Pairs of these rails carry the motors of an eight-rotor drone above and below its guard plates. Measure y from the rail's middle and h from the plate's face, in mm.
- Threaded M3 neighbours lie against the inner face: a brace at y 0, h 28; motor seats at y ±75 and ±95, h 28; end brackets at y ±166, h 5.5. The brace also takes the rail's lower edge in a slot 3.3 wide, with straight sides down to h 19.7, a round floor below that and an outer lip up to h 24.
- A cover lies 0.25 off the outer face. Its M3 screws need threads at y ±36, h 28 and y ±102, h 25.
- The cover's floor bears on the rail's edge at h 36. Its ends close at y ±171, and from y ±97 it slopes down to h 15.5 over the rail's ends.
- Motor leads cross below the rail near y ±6, up to h 19.7, and the propellers' air must pass below it at y ±85.
- Worst load: 50 N at y ±33 on that edge, held by the brace.
- Every gram counts in flight. 1,600 a year.

A stiff, light strip with good threads is wanted, so I mill it from 3 mm aluminium 7075-T6 and tap four holes in a jig.

The rail is 341 mm long. Its underside runs at h 20 as far as y ±91, which leaves room for leads and air, and slopes down to the plate at each end, where the brackets are. Since the cover is only 0.25 mm away, the seven screws into the neighbours are countersunk flush.

Sixteen triangular windows save about 9 g. They leave chords of 3 mm and struts at least 1.5 mm thick, with 1.6 mm corners for a 3 mm cutter. The landing load bends the rail with 50 x 33 = 1,650 N mm. Two chords 16 mm deep overall have 97 mm³, which gives 17 MPa against a yield of about 500. An 8 mm eye lies beside each motor.

The part in build123d (millimetres):

```python
"""Truss rail. Lies flat: x along the rail (the brief's y), y its height (the brief's h), the outer face up."""

from build123d import *

MOTOR_Y = 85
END_POST_Y = 167
M3 = 3
M3_CLEAR = 3.4
M3_SINK = 6.72
RAIL_T = 3
RAIL_END = 170.5
RAIL_TOP, RAIL_ARCH, RAIL_NOSE, RAIL_KNEE, RAIL_FOOT = 36, 20, 15, 84, 163
RAIL_CHORD, RAIL_WEB, RAIL_R = 3, 2.5, 1.6  # the web is a strut's width along the chords
RAIL_BAYS = [(5, 32, 2), (40, 70, 2), (103, 159, 4)]  # from, to, number of windows
RAIL_EYE = 8
TRACK_SCREW_H, END_SCREW_H, END_SCREW_IN, COVER_SCREW_Y = 28, 5.5, 1, 36
SHELL_SCREW = (102, 25)  # thread for a cover screw, beyond the motor at each end
SEAT_SCREW_Y = 10
SIDES = (-1, 1)


def both(x, y):
    return [(s * x, y) for s in SIDES]


def symmetric(points):
    """A right half and its mirror image, as one outline."""
    return list(points) + [(-x, y) for x, y in reversed(points) if x]


def polygon(points, radius=0):
    turn = sum(a[0] * b[1] - b[0] * a[1] for a, b in zip(points, points[1:] + points[:1]))
    with BuildSketch() as sketch:
        Polygon(*(points if turn > 0 else points[::-1]), align=None)
        if radius:
            fillet(sketch.vertices(), radius)
    return sketch.sketch


RAIL_UNDER = [(RAIL_KNEE + 7, RAIL_ARCH), (RAIL_FOOT - 2, 3), (RAIL_FOOT, 0)]
RAIL_THREADS = both(COVER_SCREW_Y, TRACK_SCREW_H) + both(*SHELL_SCREW)
RAIL_SINKS = [(0, TRACK_SCREW_H)] + [(s * y, h) for s in SIDES for y, h in ((MOTOR_Y - SEAT_SCREW_Y, TRACK_SCREW_H), (MOTOR_Y + SEAT_SCREW_Y, TRACK_SCREW_H), (END_POST_Y - END_SCREW_IN, END_SCREW_H))]


def rail_windows():
    """Triangles between the two chords, point up and point down in turn."""
    def fall(y, start, end):
        return start[1] + max(y - start[0], 0) * (end[1] - start[1]) / (end[0] - start[0])

    def top(y):
        return (y, fall(y, (RAIL_KNEE, RAIL_TOP), (RAIL_END, RAIL_NOSE)) - RAIL_CHORD)

    def low(y):
        return (y, fall(y, *RAIL_UNDER[:2]) + RAIL_CHORD)

    for start, end, count in RAIL_BAYS:
        step = (end - start) / (count + 1)
        for k in range(count):
            base, tip = (low, top) if k % 2 else (top, low)
            y = start + (k + 1) * step
            yield [base(y - step + RAIL_WEB), base(y + step - RAIL_WEB), tip(y)]


with BuildPart() as rail:
    with BuildSketch():
        add(polygon(symmetric([*RAIL_UNDER, (RAIL_END, 0), (RAIL_END, RAIL_NOSE), (RAIL_KNEE, RAIL_TOP)]), RAIL_R))
        for window in rail_windows():
            for s in SIDES:
                add(polygon([(s * y, h) for y, h in window], RAIL_R), mode=Mode.SUBTRACT)
        with Locations(*both(MOTOR_Y, TRACK_SCREW_H)):
            Circle(RAIL_EYE / 2, mode=Mode.SUBTRACT)
    extrude(amount=RAIL_T)
    with Locations(Plane.XY.offset(RAIL_T)):
        with Locations(*RAIL_SINKS):
            CounterSinkHole(M3_CLEAR / 2, M3_SINK / 2, counter_sink_angle=90)
        with Locations(*RAIL_THREADS):
            Hole(M3 / 2)

result = rail.part
```
